- Carries a small horn antenna on a post. It turns 100° on the post, and the horn tilts on it from level to 60°. Both are set by hand and held by friction.
- Datum: the yoke's rubbing face on the post, against a 13 mm acetal disc. A stop lug, 2 mm wide on a 4 mm radius and spanning 50°, rises 2 mm above it.
- Post screw, from above: 4 mm shoulder, 9 mm washers and springs 2.4 mm high, then a head 7 mm across and 3 mm high.
- The horn's hub is 13 mm across and 9 mm thick, with a 0.5 mm disc on its rubbing face. Its M3 screw has a 4 mm shoulder that must be guided; a nut locks it behind. The hub's groove needs a lug like the post's, 2.5 mm high.
- A pin, 1.5 mm across and 8 mm long, is glued into the yoke's side away from the horn's mouth and stands out 5.5 mm.
- Each screw pulls with 190 N; each pivot slips at 0.2 N m.
- The tilt axis is at most 20 mm above the datum. Three a year.

Two pivots at right angles, with reamed bores and hard stops, call for milled 6061-T6. The yoke is an L: a foot 5.3 mm thick and a cheek 6 mm thick, both 13 mm wide like the hubs.

The foot's underside has a closed groove, 2.3 mm deep, whose ends meet the post's lug and limit the swing. The washers sit in a well 3.6 mm up, which leaves 1.3 mm over the groove.

The post screw's head then ends 9 mm above the datum. With the tilt axis at 16 mm, the horn's hub passes 0.5 mm over it.

The cheek's face stands 7.5 mm back from the post's axis. Its lug is 2.5 mm high, so the 9 mm washers still drop past with 0.5 mm to spare. The cheek has a reamed seat 2.2 mm deep for the shoulder, then M3 thread right through to the lock nut. A small hole in its side takes a 1.5 mm pin.

The part in CadQuery (millimetres):

```python
"""Swivel yoke."""

from math import cos, degrees, radians, sin
import cadquery as cq

BORE_LEAD = 0.3
SNUG = 0.05  # play of a pin, journal or bonded end in a machined bore
CROSS_PIN_D = 1.5
M3 = 3
REAM_ROOM, REAM_STOCK = 0.6, 0.25  # drilled beyond a reamed seat; left for the reamer

# The sizes of the friction pivot
HUB_D = 13
GRIP = 3.6  # from the hub's rubbing face to the floor of its well
WELL = 9.5
JOURNAL = 4  # the screw's shoulder
FITTED = 1.4  # height of the three springs
LUG_R = 4
LUG_W = 2

FRICTION_T = 0.5
THRUST_T = 0.5
SHIM_T = 0.5
TAKE_UP = 0.7
PIVOT_SCREW_L = 8
NUT_SEAT = 6
YOKE_H, YOKE_FOOT, YOKE_FACE = 16, 5.3, 7.5  # the cheek stands back, so that screw and washers drop past its stop lug
YOKE_CHEEK = (YOKE_FACE, YOKE_FACE + NUT_SEAT)
YOKE_PIN_AT, YOKE_PIN_IN = (-HUB_D / 2, sum(YOKE_CHEEK) / 2, 9), 2.5
HORN_AZIMUTH = -17
ARM_RISE = 54
AZIMUTH_RANGE, LINK_SWING = (-60, 40), 160
LUG_H, LUG_SPAN = 2.5, 50
GROOVE_DEEP = 2.3
GROOVE_PLAY = 0.15
POST_STOP, CHEEK_STOP = 190, 360 - ARM_RISE - LINK_SWING / 2  # where the lug stands on the horn's post, and on the yoke's cheek
STOP_WAY = POST_STOP - HORN_AZIMUTH  # the post's lug, seen from the hub


def arc_slot(plane, radius, start, span, wide):
    """A round-ended slot along an arc about the plane's origin."""
    def at(r, angle, along=0):
        a = radians(angle)
        return r * cos(a) - along * sin(a), r * sin(a) + along * cos(a)

    inner, outer = radius - wide / 2, radius + wide / 2
    middle, end = start + span / 2, start + span
    return (
        plane.moveTo(*at(outer, start))
        .threePointArc(at(outer, middle), at(outer, end))
        .threePointArc(at(radius, end, wide / 2), at(inner, end))
        .threePointArc(at(inner, middle), at(inner, start))
        .threePointArc(at(radius, start, -wide / 2), at(outer, start))
        .close()
    )


def round_ended(plane, length):
    """A strip as wide as a hub, from a half round about the origin to y = length."""
    r = HUB_D / 2
    return (
        plane.moveTo(-r, length)
        .lineTo(-r, 0)
        .threePointArc((0, -r if length > 0 else r), (r, 0))
        .lineTo(r, length)
        .close()
    )


cheek_face = cq.Workplane("XZ", origin=(0, YOKE_FACE, YOKE_H))
bore_r = (JOURNAL + SNUG) / 2

foot = round_ended(cq.Workplane("XY"), YOKE_CHEEK[1]).extrude(YOKE_FOOT)
cheek = round_ended(cheek_face, -YOKE_H).extrude(-NUT_SEAT)

# The hub's side of a pivot: bore, well and stop groove
journal_hole = (
    cq.Workplane("XZ")
    .polyline([
        (0, 0),
        (bore_r, 0),
        (bore_r, GRIP - BORE_LEAD),
        (bore_r + BORE_LEAD, GRIP),
        (WELL / 2, GRIP),
        (WELL / 2, YOKE_FOOT),
        (0, YOKE_FOOT),
    ])
    .close()
    .revolve(360, (0, 0), (0, 1))
)
low, high = AZIMUTH_RANGE
short = degrees(GROOVE_PLAY / LUG_R)
groove = arc_slot(
    cq.Workplane("XY"),
    LUG_R,
    STOP_WAY - high - LUG_SPAN / 2 + short,
    high - low + LUG_SPAN - 2 * short,
    LUG_W + 2 * GROOVE_PLAY,
).extrude(GROOVE_DEEP)

# The tapped side of a pivot: stop lug, seat for the screw's shoulder, and a thread that goes through
lug = arc_slot(cheek_face, LUG_R, CHEEK_STOP - LUG_SPAN / 2, LUG_SPAN, LUG_W).extrude(LUG_H)
head_seat = GRIP + THRUST_T + SHIM_T + FITTED  # from a hub's rubbing face to the underside of the screw's head
deep = PIVOT_SCREW_L - head_seat - FRICTION_T + TAKE_UP
ream_r = bore_r - REAM_STOCK / 2
screw_seat = (
    cq.Workplane("XY", origin=(0, YOKE_FACE, YOKE_H))
    .polyline([
        (0, 0),
        (bore_r + BORE_LEAD, 0),
        (bore_r, BORE_LEAD),
        (bore_r, deep),
        (ream_r, deep),
        (ream_r, deep + REAM_ROOM),
        (M3 / 2, deep + REAM_ROOM),
        (M3 / 2, NUT_SEAT),
        (0, NUT_SEAT),
    ])
    .close()
    .revolve(360, (0, 0), (0, 1))
)

pin_d = CROSS_PIN_D + SNUG
pin_hole = (
    cq.Workplane("XY", origin=YOKE_PIN_AT)
    .polyline([(0, 0), (0, pin_d / 2), (YOKE_PIN_IN, pin_d / 2), (YOKE_PIN_IN + 0.3 * pin_d, 0)])
    .close()
    .revolve(360, (0, 0), (1, 0))
)

result = (
    foot.union(cheek)
    .cut(journal_hole)
    .cut(groove)
    .union(lug)
    .cut(screw_seat)
    .cut(pin_hole)
)
```
